The outer body of a 1,500 W vehicle motor holds the stator, joins the two end shields and sheds the heat without a fan. It is 178 mm long; from its front end the steel stator, 100.09 mm across, lies at 28 to 148 mm, and both shields enter 8 mm with 100 mm spigots, held by twelve M4 screws on a 120 mm circle from 15° in front and four on a 112 mm circle from 60° behind, counted upward from the side facing the wheel. On that side a terminal block takes two M5 screws 97.5 mm along, 27 mm above and below the axis, and a signal lead leaves at 31°, 165 mm along, under a cover with two M4 screws 168 mm along, 15° to each side of the lead. Peak torque is 8.5 N m, the diameter may reach 135 mm, and 1,500 are built a year.

One section runs the whole length and must conduct heat, so the frame is extruded in 6063, sawn and bored. The outside is 128 mm, which leaves 14 mm of wall round the stator for the end screws.

Twenty grooves, 2.4 mm wide and 3 mm deep, add about 100 mm to a 402 mm outline. They come free with the extrusion. They stand in groups of five, so the front screws at 75° and 255° pass between them.

The stator is shrunk in by 0.09 mm against a small ledge, where the bore is 99 mm. With both 100 °C warmer, aluminium outgrows steel by 100 × 0.000011 × 100 = 0.11 mm and the grip is gone. A hole for a 4 mm pin, under the terminal block, therefore keeps the stator from turning.

Toward the wheel a narrow flat carries an M5 earthing thread. The terminal block's threads start in small counterbores, square to the flat, so they and the earthing thread are drilled from one side.

The model, in CadQuery:

```python
"""Motor frame: z runs back from its front end, x toward the wheel, y up. Stations named _S count from 32 mm ahead of that end."""

import cadquery as cq
from math import cos, radians, sin

PRESS = 0.03  # by which the stator pin's hole is smaller than the pin
LEAD_IN = 0.8
PITCH = {3: 0.5, 4: 0.7, 5: 0.8, 6: 1, 8: 1.25, 10: 1.5}
FRAME_S = 32
FRAME_D, FRAME_L, FRAME_FLAT = 128, 178, 62.7
GROOVE_GROUPS, GROOVES, GROOVE_STEP, GROOVE_W, GROOVE_DEPTH = (60, 90, 240, 270), 5, 4.5, 2.4, 3
SHIELD_SCREW_R, SHIELD_SCREWS, SHIELD_SCREW_START = 60, 12, 15
REAR_SCREW_R = 56
REAR_SCREWS = 4
REAR_SCREW_START = 60
EARTH_S = 96
SPIGOT_L = 8
STATOR_D = 100
STATOR_S = 60
STATOR_STOP, FRAME_RECESS = STATOR_D - 1, SPIGOT_L + 1
STATOR_PIN_S = 130
PIN_L = 20
PIN_D = 4
BLOCK_S = 142.5
BLOCK_SCREWS = [(13, 27), (13, -27)]
OUTLET_ANGLE = 31
OUTLET_S = 191
OUTLET_HOLE_S = 197
OUTLET_L = 18
OUTLET_SPREAD = 15
OUTLET_HOLE = 7


def turned(outline):
    """A round piece about Z, from the corners (diameter, z) of its half section."""
    points = [(d / 2, z) for d, z in outline]
    return cq.Workplane("XZ").polyline(points).close().revolve(360, (0, 0, 0), (0, 1, 0))


def polar(r, angle):
    return r * cos(radians(angle)), r * sin(radians(angle))


def radial(angle, r, z):
    """A place on a cylinder about Z, looking outward, with x along the cylinder."""
    return cq.Plane((*polar(r, angle), z), (0, 0, 1), (*polar(1, angle), 0))


def drill_depth(d, depth):
    return depth + 1.6 * PITCH[d]


def tapped(d, depth, places):
    """Blind tapped holes down from z = 0 of each place, with the tap drill's point."""
    core, deep = d - PITCH[d], drill_depth(d, depth)
    hole = turned([(0, 0), (0, -deep - 0.3 * core), (core, -deep), (core, -depth), (d, -depth), (d, 0)]).val()
    return cq.Workplane().newObject([hole.moved(place) for place in places])


def bore(d, start, end):
    """A bore from start to end with its lead-in, as a solid."""
    way = 1 if end > start else -1
    return turned([(0, start), (d + 2 * LEAD_IN, start), (d, start + way * LEAD_IN), (d, end), (0, end)])


SHIELD_SCREWS_AT = [polar(SHIELD_SCREW_R, SHIELD_SCREW_START + k * 360 / SHIELD_SCREWS) for k in range(SHIELD_SCREWS)]
REAR_SCREWS_AT = [polar(REAR_SCREW_R, REAR_SCREW_START + k * 360 / REAR_SCREWS) for k in range(REAR_SCREWS)]


def frame_body():
    body = cq.Workplane("XY").circle(FRAME_D / 2).circle(STATOR_STOP / 2).extrude(FRAME_L)
    body = body.moveTo(FRAME_FLAT + 5, 0).rect(10, 40).cutBlind(FRAME_L)
    span = GROOVE_STEP * (GROOVES - 1)
    for middle in GROOVE_GROUPS:
        body = (
            body.polarArray(FRAME_D / 2, middle - span / 2, span, GROOVES)
            .slot2D(2 * GROOVE_DEPTH, GROOVE_W)
            .cutBlind(FRAME_L)
        )
    return body


BLOCK_SPOT, BLOCK_THREAD, EARTH_THREAD, OUTLET_THREAD, FRAME_THREAD = 55.5, 9.3, 7, 9.5, 12
OUTLET_SCREW_S, OUTLET_FEET = OUTLET_S + OUTLET_L / 2, (OUTLET_SPREAD, -OUTLET_SPREAD)

frame = frame_body()
frame = frame.cut(bore(STATOR_D, 0, FRAME_RECESS)).cut(bore(STATOR_D, FRAME_L, STATOR_S - FRAME_S))

front_screws = [cq.Location(cq.Plane((x, y, 0), (1, 0, 0), (0, 0, -1))) for x, y in SHIELD_SCREWS_AT]
rear_screws = [cq.Location((x, y, FRAME_L)) for x, y in REAR_SCREWS_AT]
frame = frame.cut(tapped(4, FRAME_THREAD, front_screws + rear_screws))

earth = radial(0, FRAME_FLAT, EARTH_S - FRAME_S)
frame = frame.cut(tapped(5, EARTH_THREAD, [cq.Location(earth)]))

stator_pin = radial(0, STATOR_D / 2, STATOR_PIN_S - FRAME_S)
frame = frame.cut(cq.Workplane(stator_pin).circle((PIN_D - PRESS) / 2).extrude(PIN_L, both=True))

block = radial(0, BLOCK_SPOT, BLOCK_S - FRAME_S)
block_screws = [(-x, y) for x, y in BLOCK_SCREWS]
frame = frame.cut(tapped(5, BLOCK_THREAD, [cq.Location(block) * cq.Location((x, y, 0)) for x, y in block_screws]))
frame = frame.cut(cq.Workplane(block).pushPoints(block_screws).circle(3).extrude(8))

outlet_screws = [radial(OUTLET_ANGLE + a, FRAME_D / 2, OUTLET_SCREW_S - FRAME_S) for a in OUTLET_FEET]
frame = frame.cut(tapped(4, OUTLET_THREAD, [cq.Location(plane) for plane in outlet_screws]))

outlet = radial(OUTLET_ANGLE, FRAME_D / 2, OUTLET_HOLE_S - FRAME_S)
frame = frame.cut(cq.Workplane(outlet).circle(OUTLET_HOLE / 2).extrude(20, both=True))

result = frame
```
